A cytometer's upper body overhangs the place where the operator loads sample tubes. We need the front piece that hides the edge of its deck and leaves room for a hand below.

Measure x to the right from the door's free edge, y to the rear from the cabinet's front face, and z up from the deck's top.

The deck has 4.5 mm holes at x = 43 and 243, y = 15, which can be reached from below. The lid's lower edge is at z = 4. The cabinet's right face is at x = 272, and the side panel begins there at y = 24. Leave even gaps of about 2 mm to door, lid and side panel. The lower edge may come down to z = -50 at the ends, but must stay above z = -20 in the middle, where the hand goes in.

It carries only itself and the knock of a hand, and is wiped with dilute bleach. No screw may show in front. Quantity: 300 a year.

This is a visible panel with two hidden edges, so I bend it from 2 mm steel sheet and powder coat it.

The top flange lies on the deck. It holds two pressed-in M4 nuts at y = 15, and the screws come up through the deck, out of sight. The right flange turns the corner and ends at y = 22, which moves the seam to the side and leaves 2 mm to the side panel. The gaps to the door and, along the front and the side, to the lid are also 2 mm. A 2 mm relief separates the two bends.

The flat of the right flange rises 6 mm past its bend, to z = 2. If it stopped with the bend, at z = -4, it would leave 8 mm to the lid instead of 2 mm. The top flange runs on to meet it. The bends and their relief alone would leave the front corner open by about 6 mm each way, so it is welded shut against a copper backing and ground flush before coating.

The lower edge is at z = -47. An arch 260 mm wide rises from there to z = -18, which gives the hand 29 mm more height in the middle. The arch is part of the laser cut.

The part in OpenSCAD (millimetres):

```openscad
// Skirt.
//
// x runs from the cabinet's left face, y from its front face and z from the bench; the brief's zero lies at (302, 0, 430).

$fn = 96;
eps = 0.01;

WIDTH = 574;
SHEET = 2;  // frame and panels
BEND_R = 2;
LEG = 18;  // the flat of a flange
KNEE = SHEET + BEND_R;  // from a flange's outer face to where its bend starts
SEAM = 2;
SPLIT_X = 302;  // the door's free edge
LID_SEAM_Z = 434;
SKIRT_Z = 383;
ARCH_Z = 412;
ARCH_X = [307, 567];
DECK_Z = [428, 430];
STITCH = 13;  // screws stand so far from a flange's outer face
SCREW_X = [345, 545];
CLINCH_D = 5.4;  // seat of an M4 self-clinching nut
CORNER_R = 1;

left = SPLIT_X + SEAM;
head = LID_SEAM_Z - SEAM;

// The block with its front edges rounded at the right and the top; with a wall, the room behind the sheet.
module body(wall = 0) {
    over = wall > 0 ? eps : 0;
    x0 = left - over;
    z0 = SKIRT_Z - over;
    x1 = WIDTH - wall;
    z1 = head - wall;
    r = KNEE - wall;
    steps = $fn / 4;

    // Each layer is a rectangle across y: [y, how far its right and top edges stand back].
    layers = concat(
        [for (i = [0:steps]) let (a = 90 * i / steps) [wall + r * (1 - cos(a)), r * (1 - sin(a))]],
        [[KNEE + LEG + over, 0]]
    );
    last = len(layers) - 1;

    polyhedron(
        points = [
            for (l = layers)
                for (p = [[x0, z0], [x1 - l[1], z0], [x1 - l[1], z1 - l[1]], [x0, z1 - l[1]]])
                    [p[0], l[0], p[1]]
        ],
        faces = concat(
            [[3, 2, 1, 0]],
            [
                for (i = [0:last - 1])
                    for (j = [0:3])
                        let (k = (j + 1) % 4)
                            [4 * i + j, 4 * i + k, 4 * i + 4 + k, 4 * i + 4 + j]
            ],
            [[for (j = [0:3]) 4 * last + j]]
        )
    );
}

// Cuts an outline, drawn in x and z, through the front sheet.
module cut_front() {
    translate([0, SHEET + eps, 0])
        rotate([90, 0, 0])
            linear_extrude(SHEET + 2 * eps)
                children();
}

// The arch under the overhang.
module arch() {
    half = (ARCH_X[1] - ARCH_X[0]) / 2;
    rise = ARCH_Z - SKIRT_Z;
    radius = (half * half + rise * rise) / (2 * rise);
    cut_front()
        translate([ARCH_X[0] + half, ARCH_Z - radius])
            circle(radius, $fn = 720);
}

module lower_left_corner() {
    cut_front()
        translate([left, SKIRT_Z])
            difference() {
                translate([-eps, -eps]) square(CORNER_R + eps);
                translate([CORNER_R, CORNER_R]) circle(CORNER_R);
            }
}

// The seats of the self-clinching nuts that the screws go into.
module clinched() {
    for (x = SCREW_X)
        translate([x, STITCH + 2, DECK_Z[0] + SHEET - eps])
            cylinder(d = CLINCH_D, h = SHEET + 2 * eps);
}

difference() {
    body();
    body(SHEET);
    lower_left_corner();
    arch();
    clinched();
}
```
